Wanted: the screw that drives a rising-cage wire clamp. It turns in place, its tip standing on a copper bar, and its thread lifts the cage. Let the bar's top be z = 0.

The cage's roof is 5 mm thick, tapped M4 x 0.7, and its underside travels from z = 0 to 5.2. Above it, a plastic well of 6 mm diameter runs from z = 10.6 to a step at z = 14.5, where the hole shrinks to 5.2 mm. The screw is put in from below with the cage and must never come out at the top. It may have a few tenths of end play.

An installer tightens it to 1.5 Nm with a flat blade of 0.8 x 4 mm, reaching down through the 5.2 mm hole. It will be loosened and tightened several times in a dry cabinet. 30,000 a year.

Tip on the bar, head under the step: those two faces set the length. A shank of 12 mm and a head of 2.2 mm make 14.2 mm, which leaves 0.3 mm of play. With the cage fully raised, its roof ends at z = 10.2, still 1.8 mm below the head.

The head is 5.7 mm in diameter. It turns freely in the 6 mm well but can't pass the 5.2 mm hole. It is a small upset on an M4 shank, which suits cold heading. The slot is 0.86 mm wide and 1.2 mm deep for the 0.8 mm blade, with 1 mm of head left under it.

At 1.5 Nm the thread pulls about 1,500 / (0.2 × 4) = 1,875 N, or 1,875 / 8.8 = 213 MPa in compression. Torsion raises the combined stress to an estimated 355 MPa. That calls for hardened steel, so I use 23MnB4 at class 8.8, with zinc plating against rust.

The part in build123d (millimetres):

```python
"""Clamp screw. Here z = 0 is the underside of the head, 12 mm above the bar's top."""

from build123d import *

CUT = Mode.SUBTRACT
ON = (Align.CENTER, Align.CENTER, Align.MIN)
UNDER = (Align.CENTER, Align.CENTER, Align.MAX)
SCREW_D = 4
SCREW_L = 12
SCREW_HEAD_D, SCREW_HEAD_H, SLOT_W, SLOT_DEEP = 5.7, 2.2, 0.86, 1.2  # for an ISO 2380 blade 0.8 x 4

with BuildPart() as screw:
    Cylinder(SCREW_HEAD_D / 2, SCREW_HEAD_H, align=ON)
    Cylinder(SCREW_D / 2, SCREW_L, align=UNDER)
    chamfer(screw.edges().sort_by(Axis.Z)[-1], 0.2)
    with Locations((0, 0, SCREW_HEAD_H)):
        Box(SCREW_HEAD_D, SLOT_W, SLOT_DEEP, align=UNDER, mode=CUT)

result = screw.part
```
